A floating ball, 14 mm across, needs a sealing ring on each side: two rings a valve, 600,000 a year.

Each ring sits in a brass pocket 12 mm in diameter and 2.6 mm deep. With the valve assembled, the pocket's floor is 7.4 mm from the ball's centre. Both pocket depths vary by ±0.02 mm and the ball's diameter by ±0.01 mm, yet the ring must always press on the ball, enough to seal at low pressure and not so hard that the valve turns stiffly. It must stay put while the ball is fitted.

Keep the contact within 5 mm of the pipe's axis, since a slot in the ball begins at 5.1 mm. Leave the 7 mm waterway free. At 8.6 bar the shut ball pushes with about 55 N. Water reaches 70 °C.

PTFE slides on the ball without grease and stands hot water. It can't be injection moulded, so the ring is turned from tube, with heel and dish cut in one chucking because their distance sets the squeeze.

The dish is a 14 mm sphere centred 7.5 mm from the back, 0.1 mm more than the room. With the ring's own ±0.02 mm, two rings share 0.2 ± 0.09 mm, so each keeps about 0.05 mm at worst.

A plain ring would be stiff over that range. This one stands on a heel outside 10.4 mm diameter, and from there the back is relieved to 0.25 mm at the bore, so the lip can spring. The bore is 8.2 mm and the thickness 2.4 mm, which puts the contact between 4.1 and 4.9 mm from the axis. An outside of 12.05 mm gives a light press in the pocket.

CAD program (CadQuery, mm):

```python
"""Seat. At its free size, with its back on z = 0: thicker by the preload than the room between pocket floor and ball."""

import cadquery as cq

EDGE = 0.3  # broken edges
BALL_D = 14
POCKET_END = 7.4
SEAT_D, SEAT_BORE, SEAT_T = 12.05, 8.2, 2.4  # a light press in its pocket
HEEL_BORE, SEAT_RELIEF = 10.4, 0.25  # the seat stands on its heel, and its lip springs back into the relief
SEAT_PRELOAD = 0.1  # each; 0.05 to 0.15 at the limits of the tolerances


def outline(points, plane="XZ"):
    """A half section through (radius, place) points, to be revolved."""
    return cq.Workplane(plane).polyline(points).close()


ball = cq.Workplane("XY", origin=(0, 0, POCKET_END + SEAT_PRELOAD)).sphere(BALL_D / 2)

seat = (
    outline([(SEAT_BORE / 2, SEAT_RELIEF), (HEEL_BORE / 2, 0), (SEAT_D / 2 - EDGE, 0), (SEAT_D / 2, EDGE),
             (SEAT_D / 2, SEAT_T), (SEAT_BORE / 2, SEAT_T)])
    .revolve(360, (0, 0, 0), (0, 1, 0))
    .cut(ball)
)

result = seat
```
